This upright guides a goods platform on the right side of a wall-mounted mast. Measure from the floor and from its outer side face.

- Platform rollers, 62 mm in diameter and 24 mm wide, run 16 to 40 mm in from the outer face, between front and back tracks 64 mm apart. Each presses one track with 6.2 kN moving, 8.3 kN standing.
- Side rollers run on a face 8 mm in from the outer face.
- At the floor it meets a cross member 80 mm deep and 45 mm high, cut at 45°.
- At 1,935 mm the upper rail stands on it. A splice plate there wraps its outside with a notch 80.6 mm wide and 45 mm deep.
- Wall-side bars end on its back at 1,130 and 1,638 mm.
- A button box sits on the outer face, centred at 1,315 mm, with two M5 screws 130 mm apart that reach 5 mm in.

Indoors, dusty. 300 a year.

The tracks must be 64 mm apart inside an 80 mm notch, which leaves 8 mm for each flange. Stock parallel-flange channel UAP 80, 80 × 45 mm with 8 mm flanges, gives that, but the catalogue's web is only 5 mm thick. The web is drawn 8 mm thick, which puts the side rollers' face at 8 mm, and it must be made so for strength too.

A standing roller presses 20 mm out from the web. If its 8.3 kN spreads over 80 mm of flange, the root sees 8,300 × 20 / (80 × 8² / 6) = 195 MPa, so I choose S355.

The web takes up the same bending at the corner. With the lever measured to its mid-thickness, the drawn web sees 8,300 × 24 / (80 × 8² / 6) = 233 MPa, which S355 bears. The 5 mm web of UAP 80 would see 8,300 × 25.5 / (80 × 5² / 6) = 635 MPa, and still 317 MPa if the load spread over twice the length. UAP 80 is therefore too weak. Before any rail is made, channel with an 8 mm web must be ordered, hot-extruded in S355, for this rail and the upper one alike.

The channel is sawn to 1,935 mm, square at the top for the upper rail and mitred at 45° at the foot. Two M5 holes are drilled and tapped through the web at 1,250 and 1,380 mm, on its centreline; the screws do not stand out into the track. After welding the rail is painted, with tracks and threads masked.

The model, in FreeCAD:

```python
"""Lower right rail."""

import FreeCAD as App
import Part
from FreeCAD import Vector

RAIL_D, RAIL_W, RAIL_T = 80, 45, 8
SPLICE_Z = 1935
STATION_Z = (1315, 3802)
STATION_SCREWS = 130


def station_holes(z):
    return [(0, z + s * STATION_SCREWS / 2, 5) for s in (-1, 1)]


LOWER_RIGHT_HOLES = station_holes(STATION_Z[0])
length = SPLICE_Z
holes = LOWER_RIGHT_HOLES

# channel, web along y = 0
profile = Part.makePolygon([
    Vector(-RAIL_D / 2, 0, 0),
    Vector(RAIL_D / 2, 0, 0),
    Vector(RAIL_D / 2, RAIL_W, 0),
    Vector(RAIL_D / 2 - RAIL_T, RAIL_W, 0),
    Vector(RAIL_D / 2 - RAIL_T, RAIL_T, 0),
    Vector(-RAIL_D / 2 + RAIL_T, RAIL_T, 0),
    Vector(-RAIL_D / 2 + RAIL_T, RAIL_W, 0),
    Vector(-RAIL_D / 2, RAIL_W, 0),
    Vector(-RAIL_D / 2, 0, 0),
])
rail = Part.Face(profile).extrude(Vector(0, 0, length))

# 45 degree mitre at the foot
triangle = Part.makePolygon([
    Vector(-RAIL_D, 0, 0),
    Vector(-RAIL_D, RAIL_W, 0),
    Vector(-RAIL_D, RAIL_W, RAIL_W),
    Vector(-RAIL_D, 0, 0),
])
mitre = Part.Face(triangle).extrude(Vector(2 * RAIL_D, 0, 0))
rail = rail.cut(mitre)

# screw holes through the web
for x, z, d in holes:
    rail = rail.cut(Part.makeCylinder(d / 2, RAIL_T, Vector(x, 0, z), Vector(0, 1, 0)))

result = rail
Part.show(result)
```
